- Protects the owner's name on a hand pipette from wiping with 70% ethanol. The name must stay readable, and a fingernail must open the cover.
- y runs rearward from the plunger axis, z up from the handle's lower rim.
- Handle top: arched, z 105.2 at y 11, 106.1 at y 29.5, ending at y 34.4. Its recess is 14.8 mm wide and 1.1 mm deep, from a 12.5 mm arc about the axis to y 29.6; a channel 4.2 mm wide and as deep runs on to the end.
- Card below: 13.5 × 14.5 × 0.25 mm, centre y 21.5.
- Front hold: two ledges at x ±5.8, undersides z 104, over slots 2.2 mm wide. A wheel turns in a hole of 10.8 mm radius just ahead.
- Rear hold: a slot 4.2 mm wide, y 29.1 to 32.5, down to z 99.9. Its rear wall is undercut by 0.6 mm below z 103.9.
- 5 to 40 °C. Yearly need: 50,000.

Reading the name through the cover asks for a clear plastic, and the holds ask for one that bends, so it is an injection moulding in PC. The plate is 1.1 mm thick and arched like the handle's top, so it lies flush.

Two tongues, 2 mm wide, go under the front ledges first, and the cover then swings down. They are trimmed to an 11.9 mm radius, clear of the wheel's hole.

The rear slot is only about 6 mm deep, short for a straight spring leg. I fold the tab into a U instead, 4 mm wide with 1.05 mm walls and a 1.1 mm gap. The spring runs down, round and up again, which makes it longer in the same depth. A barb on the outer leg catches 0.3 mm under the undercut.

A lip on that leg reaches 0.6 mm past the end of the handle's top. A nail that lifts it closes the U and frees the barb.

CAD program (CadQuery, mm):

```python
"""Label cover."""

import cadquery as cq

NOTCH_TOP = 100.3
COLLAR_R = 12.2
DECK_LINE = [(-13, 102.5), (11, 105.2), (36, 106.2)]
BARB = 0.4
LABEL_W, LABEL_END, LABEL_T, LABEL_TAB = 14.6, 29.5, 1.1, 4
LATCH_Y, LATCH_GAP, LATCH_T, LIP_Z, LIP_END = 30.8, 1.1, 1.05, 105.5, 35  # the cover's tab is folded into a sprung U
LATCH_Z, LATCH_CATCH, TONGUE_W, TONGUE_L, TONGUES = 101.7, 103.9, 2, 2.7, [(x, 11.35, 103.9) for x in (-5.8, 5.8)]
LATCH_R = LATCH_GAP / 2 + LATCH_T

front = LATCH_Y - LATCH_R
back = LATCH_Y + LATCH_R
gap_front = LATCH_Y - LATCH_GAP / 2
gap_back = LATCH_Y + LATCH_GAP / 2

# The label's outline, with a tab that runs out to the latch
plan = cq.Workplane("XY", origin=(0, 0, NOTCH_TOP))
label_prism = (
    plan.center(0, LABEL_END - 11)
    .rect(LABEL_W, 22)
    .extrude(10)
    .cut(plan.circle(COLLAR_R + 0.4).extrude(10))
    .edges("|Z")
    .fillet(0.7)
)
tab_start = LABEL_END - 3
tab = (
    plan.center(0, (tab_start + gap_front) / 2)
    .rect(LABEL_TAB, gap_front - tab_start)
    .extrude(10)
)
label_prism = label_prism.union(tab)

# The layer just under the arched deck
under_deck = [(y, z - LABEL_T) for y, z in DECK_LINE]
deck_layer = (
    cq.Workplane("YZ")
    .moveTo(*DECK_LINE[0])
    .threePointArc(DECK_LINE[1], DECK_LINE[2])
    .lineTo(*under_deck[2])
    .threePointArc(under_deck[1], under_deck[0])
    .close()
    .extrude(50, both=True)
)

# The latch: a U with a barb, and a lip that a nail lifts
latch = (
    cq.Workplane("YZ")
    .moveTo(front, LIP_Z)
    .lineTo(front, LATCH_Z)
    .threePointArc((LATCH_Y, LATCH_Z - LATCH_R), (back, LATCH_Z))
    .lineTo(back, LATCH_CATCH - 1.5)
    .lineTo(back + BARB, LATCH_CATCH + 0.05 - BARB)
    .lineTo(back, LATCH_CATCH + 0.05)
    .lineTo(back, LIP_Z)
    .lineTo(LIP_END, LIP_Z)
    .lineTo(LIP_END, LIP_Z + LATCH_T)
    .lineTo(gap_back, LIP_Z + LATCH_T)
    .lineTo(gap_back, LATCH_Z)
    .threePointArc((LATCH_Y, LATCH_Z - LATCH_GAP / 2), (gap_front, LATCH_Z))
    .lineTo(gap_front, LIP_Z)
    .close()
    .extrude(LABEL_TAB / 2, both=True)
)

blocks = cq.Workplane("XY").pushPoints(TONGUES).box(TONGUE_W, TONGUE_L, LABEL_T)
risers = blocks.intersect(label_prism)
tongues = blocks.translate((0, 0, -LABEL_T / 2))
collar = (
    cq.Workplane("XY", origin=(0, 0, LATCH_Z))
    .circle(COLLAR_R - 0.3)
    .extrude(LIP_Z - LATCH_Z)
)

cover = (
    label_prism.intersect(deck_layer)
    .union(latch)
    .union(tongues)
    .union(risers)
    .cut(collar)
)

result = cover
```
